The carriage slides by hand up and down a plastic rail in front of the shin and carries a curved track that reaches round the calf. Datum: the rail's front face, its mid-width, and the track's mid-height. The rail is 20 mm wide, with a 90 degree vee 2 mm deep in each side, centred 11.5 mm behind the datum. Low down, only the vee's front flank is there. There the carriage also runs inside a fixed tray: its back plate is 8.5 mm in front of the datum, and its side walls, 39 mm apart, end 0.5 mm in front of the datum but for gussets beside the lowest 14 mm of the run.

The track bolts on 13 mm behind the datum, with four M3 inserts 14.5 mm each side of the middle and 7 mm above and below the track's mid-height. Its weight hangs up to 100 mm behind the rail. Once set, the carriage must hold 20 N downward, locked by finger and thumb, and must not mark the rail. An operator reads its height on ticks along the rail's front edges. We need 20 a year.

A load 100 mm off the rail will cock a short slide. With friction of 0.2 a slide of length L between square faces jams beyond L / 0.4. Here one end bears on the vee's 45 degree flanks, where the force is 1.41 times as great, so the limit is L / 0.48, and 56 mm of length is good for about 116 mm.

The channel wraps the rail's front and sides with 0.25 mm of play, and its two teeth hook behind the vee's front flank, which runs the whole way. I print it in PETG with the channel upright, so its profile comes out the same in every layer.

For the lock, one side wall has a pocket for a 14 × 8 × 3 mm shoe, and behind it a hexagon for an M4 nut. Both are captive once the rail is in. Finger torque of 0.15 N m gives about 190 N, which holds 75 N on two faces. The nut pushes on the 2.5 mm of wall left outside it.

Four long screws pass through from the front, with 15 mm of plastic under their heads. The top edge is the pointer for the ticks.

The model, in CadQuery:

```python
"""Carriage, upright as on the rail.

x = 0 lies 9 mm behind the rail's front face, and +x runs back to the track. y = 0 is the rail's mid-width,
with the far side at +y, and z = 0 is the track's mid-height.
"""

from math import sqrt
import cadquery as cq

PUSH, SLIDE, LEAD_IN = 0.2, 0.25, 0.5  # play a side of printed seats and slides; chamfer at their mouths
M3_CLEAR = 3.4
M4_CLEAR = 4.5
HEAD_BORE = 6.2  # counterbore for M3 heads
RAIL_FRONT = -9
RAIL_W = 20
GROOVE_X, GROOVE_DEPTH = 2.5, 2  # a vee each side, in which the carriage runs
CARRIAGE_TOP = 12
CARRIAGE_L = 56
CARRIAGE_FRONT, CARRIAGE_BACK, CARRIAGE_W, CARRIAGE_BROW = -16, 4, 38, 2
BRAKE_X, BRAKE_Z, SHOE_W, SHOE_H, SHOE_T = -4.5, -24, 8, 14, 3
M4_NUT_AF, M4_NUT_T = 7, 3.2
ROOT_SCREW_Y, ROOT_SCREW_Z, ROOT_SCREW_GRIP = 14.5, 7, 15

wall, slack = RAIL_W / 2 + SLIDE, SLIDE * sqrt(2)
tip = RAIL_W / 2 - GROOVE_DEPTH + slack
side = [(RAIL_FRONT - SLIDE, wall), (GROOVE_X - (wall - tip), wall), (GROOVE_X, tip),
        (CARRIAGE_BACK, tip + CARRIAGE_BACK - GROOVE_X)]
bottom = CARRIAGE_TOP - CARRIAGE_L

channel = (
    cq.Workplane("XY", origin=(0, 0, bottom))
    .polyline([(x, -y) for x, y in side] + side[::-1])
    .close()
    .extrude(CARRIAGE_L)
)
carriage = (
    cq.Workplane("XY", origin=(CARRIAGE_FRONT, 0, bottom))
    .box(CARRIAGE_BACK - CARRIAGE_FRONT, CARRIAGE_W, CARRIAGE_L, centered=(False, True, False))
    .edges("<X and >Z")
    .fillet(CARRIAGE_BROW)
    .cut(channel)
)
mouth = carriage.edges(
    cq.selectors.BoxSelector(
        (RAIL_FRONT - 1, -wall - 1, CARRIAGE_TOP - 0.1),
        (CARRIAGE_BACK, wall + 1, CARRIAGE_TOP + 0.1),
    )
)
carriage = carriage.faces("<Z").edges().add(mouth).chamfer(LEAD_IN)

# Pockets for the brake's shoe and nut, on the far side
seat = cq.Plane(origin=(BRAKE_X, RAIL_W / 2, BRAKE_Z), xDir=(0, 0, 1), normal=(0, 1, 0))
shoe = cq.Workplane(seat).rect(SHOE_H + 2 * SLIDE, SHOE_W + 2 * SLIDE).extrude(SHOE_T + SLIDE)
nut = (
    cq.Workplane(seat)
    .polygon(6, (M4_NUT_AF + 2 * PUSH) * 2 / sqrt(3))
    .extrude(SHOE_T + SLIDE + M4_NUT_T)
)
screw = cq.Workplane(seat).circle(M4_CLEAR / 2).extrude(CARRIAGE_W / 2)
carriage = carriage.cut(shoe).cut(nut).cut(screw)

carriage = (
    carriage.copyWorkplane(cq.Workplane("ZY", origin=(CARRIAGE_FRONT, 0, 0)))
    .rarray(2 * ROOT_SCREW_Z, 2 * ROOT_SCREW_Y, 2, 2)
    .cboreHole(M3_CLEAR, HEAD_BORE, CARRIAGE_BACK - ROOT_SCREW_GRIP - CARRIAGE_FRONT)
)

result = carriage
```
